Wireless aerials stand in a recess behind the sloping plastic cover of an AGV. The recess needs a closure that radio passes through and that lets staff see whether aerials are fitted.

- Opening in the cover: 94 x 145 mm, in a flat face.
- Four tapping screws of 3.5 mm, with 6.6 mm heads, at 105 x 156 mm about the opening's centre. They go through the closure and the cover into the recess's moulding.
- The screws leave 3 mm for the closure under their heads.
- Indoor halls, 10 to 40 °C, wiped with mild cleaner.
- No load but a careless hand.
- Two per machine, 400 a year.

Metal would shut the radio in, so this is clear acrylic, 3 mm thick as the screws allow. The sheet is cut by laser, which leaves a clean edge that needs no polishing.

It measures 117 x 168 mm with 3 mm corners and laps the cover by about 11 mm all round. That puts the screw holes on solid cover, with their centres still 6 mm from the sheet's edge.

Acrylic cracks at its holes if it can't move. Over 156 mm and 30 °C it grows by about 0.3 mm, so the holes are 4.2 mm for a 3.5 mm screw.

The part in CadQuery (millimetres):

```python
"""Window."""

import cadquery as cq

TAPPING_CLEAR = 3.8
WINDOW_W = 117
WINDOW_H = 168
WINDOW_T = 3
WINDOW_SCREWS = (52.5, 78)


def corners(x, y):
    return [(x, y), (-x, y), (-x, -y), (x, -y)]


radius = 3
screws = corners(*WINDOW_SCREWS)
screw_d = TAPPING_CLEAR + 0.4

result = (
    cq.Workplane("XY")
    .box(WINDOW_W, WINDOW_H, WINDOW_T, centered=(True, True, False))
    .edges("|Z")
    .fillet(radius)
    .faces(">Z")
    .workplane(origin=(0, 0, WINDOW_T))
    .pushPoints(screws)
    .hole(screw_d)
)
```
